Two battery packs stand side by side in the base of a mobile robot. This part keeps them from jumping when the robot crosses tile edges.

- Packs: 14 kg each, 276 mm wide, centred 144 mm either side of the middle, tops 2 mm below the top edges of two steel ribs. A foam pad, 60 × 40 × 3 mm, lies on each pack, 230 mm either side of the middle, and should be squeezed to 2 mm.
- Ribs: 8 mm thick, centred 288 mm either side of the middle, each with two M4 threads in its top edge, 11 mm before and behind the packs' centreline.
- Load: 140 N upward at each pack's centre.
- Leads cross 9 mm above the rib edges, 130 mm either side of the middle.
- The packs must come out upward for exchange.
- Dry indoor air. Ten a year.

A flat bar across both ribs is strong enough. The lever from each pack's centre to the screws is 144 mm, and 140 N gives 20.2 N m. A section of 80 × 6 mm has 480 mm³, so the stress is 42 MPa, low for S235. Loaded over the packs' centres, the bar rises 2 mm under the leads, which leave only 3 mm above it. Aluminium of this section would give three times as much, and the leads leave only 9 mm of height for a thicker one.

The bar holds the packs level only if the pads lie over their centres. At 230 mm the pads lie 86 mm outside them, so a pack tips about its pad: its inner edge rises 2 mm, strikes the bare bar and bends it up by another 2 mm. The packs' designer is therefore asked to move the pads to 144 mm either side of the middle. The bar is flat there and needs no other change for them. The model below shows no pads.

The bar is 592 mm long, 4 mm past each rib's outer face, which keeps 8 mm from hole centre to end. It is 80 mm wide for the sake of the leads: at 40 mm, the width of the pads, it would rise 3.9 mm and strike them. It is laser-cut from plate with 4 mm corner radii. The four 4.5 mm holes are smaller than the plate is thick, so they are drilled in a jig. Powder coat keeps rust off.

The part in CadQuery (millimetres):

```python
"""Battery bar."""

import cadquery as cq

SIDES = (-1, 1)
CLEAR = {3: 3.4, 4: 4.5, 5: 5.5, 6: 6.6, 8: 9, 10: 11, 12: 13.5}


def corners(dx, dy, at=(0, 0)):
    return [(at[0] + i * dx, at[1] + j * dy) for i in SIDES for j in SIDES]


RIB_T = 8
RIB_X = 284
RIB_OUT = RIB_X + RIB_T
BATTERY_Y = -341
BAR_T, BAR_SCREWS = 6, corners(RIB_X + RIB_T / 2, 11, (0, BATTERY_Y))

result = (
    cq.Workplane("XY")
    .box(2 * RIB_OUT + 8, 80, BAR_T, centered=(True, True, False))  # so wide that it does not bend up into the leads
    .edges("|Z")
    .fillet(4)
    .faces(">Z")
    .workplane(origin=(0, 0, BAR_T))
    .pushPoints([(x, y - BATTERY_Y) for x, y in BAR_SCREWS])
    .hole(CLEAR[4])
)
```
